Job: join a sliding front bumper to its two guide rods, stop its travel and work two safety switches.

Coordinates: x forward from the robot's centre, y sideways, z up from the ground; bumper at rest.
- Below: a flat bumper plate, top at z 105, reaching from x 310 forward.
- Rods: axes at y ±95, z 126, with M6 threads in their front ends. The 17 mm washers on them present a face at x 362.
- Guide blocks: y 75 to 115 on each side, z 112 to 140, front faces at x 325. The bumper must stop on these after 37 mm. The heads of their bolts hang below them to z 107.2, and the foremost reach x 298.5.
- Switch plungers: 6 mm, at y ±50, z 131.5, pointing backward. They are held in at x 281 at rest, and released as the bumper moves back. The switch bodies fill x 288 to 322, y 38 to 62 on each side and z 123 to 140.
- The robot's floor lies above, at z 140.
- Load: 320 N backward at z 82.
- 20 robots a year, one each.

Three jobs at three places suggest one folded sheet: a foot on the plate, a front leg for the rods and a rear flange for the switches. It is laser cut from 3 mm 5052 as a T and folded twice.

The front leg is 230 mm wide, has its rear face at x 362 and rises to z 137, 3 mm below the floor. It takes the rods in 6.6 mm holes, and the same face meets the guide blocks after exactly 37 mm.

Behind it the foot narrows to 124 mm, so it passes between the blocks with 13 mm on each side. The wide part stops 4.5 mm short of the blocks' bolt heads at full travel. The narrow part's end folds up to z 136, with the front face at x 281. As the bumper gives, this flange moves away from the plungers, so no impact reaches the switches; the front leg stops 3 mm short of their bodies.

The load acts 35 mm below the washers' lower edge: 11 N m. Over 60 mm of leg at each rod that is about 62 MPa. The foot is welded to the plate and the whole bumper powder coated.

CAD program (CadQuery, mm):

```python
"""Bumper bar. Its front leg takes the rods and stops on the guide blocks; its rear flange works the switches.

The origin lies at the robot's x 362, z 105: in the plane of the front leg's rear face, on top of the bumper plate.
"""

import cadquery as cq

CLEAR = {3: 3.4, 4: 4.5, 5: 5.5, 6: 6.6, 8: 9}  # clearance holes
END_WASHER_T = 3
BUMPER_Z1 = 105
GUIDE_Y, GUIDE_Z = 95, 126
BLOCK_X = 187
BLOCK_PLATE_T = 3
ROD_X = BLOCK_X - BLOCK_PLATE_T
ROD_L = 175
ROD_THREAD = 6
BAR_X, BAR_T, BAR_Y, BAR_TOP, BAR_FOOT = ROD_X + ROD_L + END_WASHER_T, 3, 115, 137, 22
FLAG_X, FLAG_Y, FLAG_TOP = 281, 62, 136  # the bar's rear flange holds both switches closed, and leaves them as the bumper gives
SIDES = (-1, 1)  # right, left

BEND_R = 2 * BAR_T  # outside of the bends; the inner radius is BAR_T

flag = FLAG_X - BAR_T - BAR_X

# front leg and its foot
bar = (
    cq.Workplane("XZ")
    .moveTo(-BAR_FOOT, 0)
    .lineTo(BAR_T - BEND_R, 0)
    .tangentArcPoint((BEND_R, BEND_R), relative=True)
    .lineTo(BAR_T, BAR_TOP - BUMPER_Z1)
    .lineTo(0, BAR_TOP - BUMPER_Z1)
    .lineTo(0, BEND_R)
    .tangentArcPoint((-BAR_T, -BAR_T), relative=True)
    .lineTo(-BAR_FOOT, BAR_T)
    .close()
    .extrude(BAR_Y, both=True)
)

# rear flange
flange = (
    cq.Workplane("XZ")
    .moveTo(-BAR_FOOT, 0)
    .lineTo(flag + BEND_R, 0)
    .tangentArcPoint((-BEND_R, BEND_R), relative=True)
    .lineTo(flag, FLAG_TOP - BUMPER_Z1)
    .lineTo(flag + BAR_T, FLAG_TOP - BUMPER_Z1)
    .lineTo(flag + BAR_T, BEND_R)
    .tangentArcPoint((BAR_T, -BAR_T), relative=True)
    .lineTo(-BAR_FOOT, BAR_T)
    .close()
    .extrude(FLAG_Y, both=True)
)

# rod holes
rod_holes = (
    cq.Workplane("YZ")
    .pushPoints([(side * GUIDE_Y, GUIDE_Z - BUMPER_Z1) for side in SIDES])
    .circle(CLEAR[ROD_THREAD] / 2)
    .extrude(6, both=True)
)

result = bar.union(flange).cut(rod_holes)
```
